A servo hangs inside the base of a classroom robot arm, and this cover shields its front from knocks; 1,000 are needed a year. It is held by two M3 screws, 52 mm apart and 34.5 mm in front of the arm's vertical axis, under a flat top whose underside is 42.5 mm above the bench. The base's side walls are 80 mm apart inside and end 51 mm in front of the axis, but slope back below a height of 19.5 mm to 38.5 mm at the feet; the servo's case is 20.5 mm wide, ends 30 mm in front and hangs to 0.5 mm above the bench, its mounting plate reaches 39 mm at a height of 25.5 to 27.5 mm, and a hand may push on the cover with 20 N.

The cover needs a face and a ledge to hang from, so it is an angle: 2 mm 5052 sheet, cut by laser, with one bend. The face stands 45 mm in front of the axis, which leaves 4 mm between its back and the servo's plate and keeps it inside the walls' ends. It reaches down to 13 mm above the bench, well below that plate, but a straight edge at that height would leave the lowest 12.5 mm of the servo's front bare. So the middle 34 mm of the edge comes down to 2 mm above the bench, which leaves only 1.5 mm; there it stands up to 6.5 mm ahead of the sloping walls, still 13 mm clear of the servo.

The ledge runs back to 30.5 mm, just short of the servo's case, and gives the M3 nuts a flat behind the bend. At 66 mm wide the part leaves 7 mm to each wall.

A push of 20 N at the lower edge bends the ledge with 20 x 40.5 = 810 N mm. Along the screws its holes leave about 30 mm of width, so the section is 30 x 2² / 6 = 20 mm³ and the stress about 40 MPa, far below the 160 MPa that 5052-H32 bears before it yields. The further slots and holes are cut in the same pass.

The part in CadQuery (millimetres):

```python
"""Front plate."""

import math

import cadquery as cq

T = 2.0  # the sheet
BEND_R = 2.0  # inside radius of one thickness, the least for 5052 on the brake
BEND = BEND_R + T  # from an outer face to the end of its bend
M3_CLEAR = 3.4
BASE_H = 44.5
TOP_FRONT = -34.5
FRONT_SCREWS = [(side * 26.0, TOP_FRONT) for side in (-1, 1)]
FRONT_W, FRONT_Y, FRONT_BOTTOM, FLANGE_BACK = 66.0, -45.0, 13.0, -30.5
APRON_BOTTOM = 2.0  # the middle of the face, which covers the servo's front down to the bench
UNDER_TOP = BASE_H - T


def outline(corners):
    """A closed outline through (x, y) or (x, y, corner radius)."""
    points = [c[:2] for c in corners]
    sketch = cq.Sketch().polygon(points + points[:1])
    for x, y, *radius in corners:
        if radius:
            corner = cq.selectors.NearestToPointSelector((x, y, 0))
            sketch = sketch.reset().vertices(corner).fillet(radius[0])
    return sketch.reset()


def bend_section(centre, start):
    """The quarter ring of a bend about centre (y, z), from the front face to the top, at x = start."""
    y, z = centre
    c = math.sqrt(0.5)
    return (
        cq.Workplane("YZ", origin=(start, 0, 0))
        .moveTo(y - BEND, z)
        .threePointArc((y - BEND * c, z + BEND * c), (y, z + BEND))
        .lineTo(y, z + BEND_R)
        .threePointArc((y - BEND_R * c, z + BEND_R * c), (y - BEND_R, z))
        .close()
    )


def rounded_cutter(x, y, length, width):
    """A cutter with 1 mm corners through the ledge."""
    return (
        cq.Workplane("XY", origin=(x, y, UNDER_TOP - T / 2))
        .box(length, width, 2 * T)
        .edges("|Z")
        .fillet(1)
    )


half, top = FRONT_W / 2, UNDER_TOP - BEND

ledge = (
    cq.Workplane("XY", origin=(0, 0, UNDER_TOP - T))
    .placeSketch(outline([(half, FRONT_Y + BEND), (half, FLANGE_BACK, 1),
                          (-half, FLANGE_BACK, 1), (-half, FRONT_Y + BEND)]))
    .extrude(T)
    .pushPoints(FRONT_SCREWS + [(18.5, TOP_FRONT)])
    .circle(M3_CLEAR / 2)
    .cutBlind(T)
    .pushPoints([(-16, TOP_FRONT)])
    .slot2D(9.5, 3.2)
    .cutBlind(T)
    .cut(rounded_cutter(-4, -35, 8.5, 4.5))
    .cut(rounded_cutter(8, FLANGE_BACK, 7.5, 8))  # open notch in the ledge's back edge
)

bend = bend_section((FRONT_Y + BEND, top), -half).extrude(FRONT_W)

face = (
    cq.Workplane("XZ", origin=(0, FRONT_Y + T, 0))
    .placeSketch(outline([
        (half, top), (-half, top), (-half, 27.5, 0.5), (-31, 27, 1), (-31, 23, 1), (-half, 22.5, 0.5), (-half, FRONT_BOTTOM, 1),
        (-18.5, FRONT_BOTTOM, 1), (-17, APRON_BOTTOM, 1), (17, APRON_BOTTOM, 1), (18.5, FRONT_BOTTOM, 1), (half, FRONT_BOTTOM, 1),
        (half, 25.5, 1), (27, 25.5, 1), (27, 34.5, 1), (half, 34.5, 1),
    ]))
    .extrude(T)
    .pushPoints([(-7.5, 23), (7.5, 23)])
    .slot2D(10.5, 3.5, 90)
    .cutBlind(T)
    .pushPoints([(-16.5, 20.5), (16.5, 20.5)])
    .circle(1.6)
    .cutBlind(T)
    .pushPoints([(-25.5, 16.6), (25.5, 16.6)])
    .slot2D(8.5, 3.2)
    .cutBlind(T)
)

result = ledge.union(bend).union(face)
```
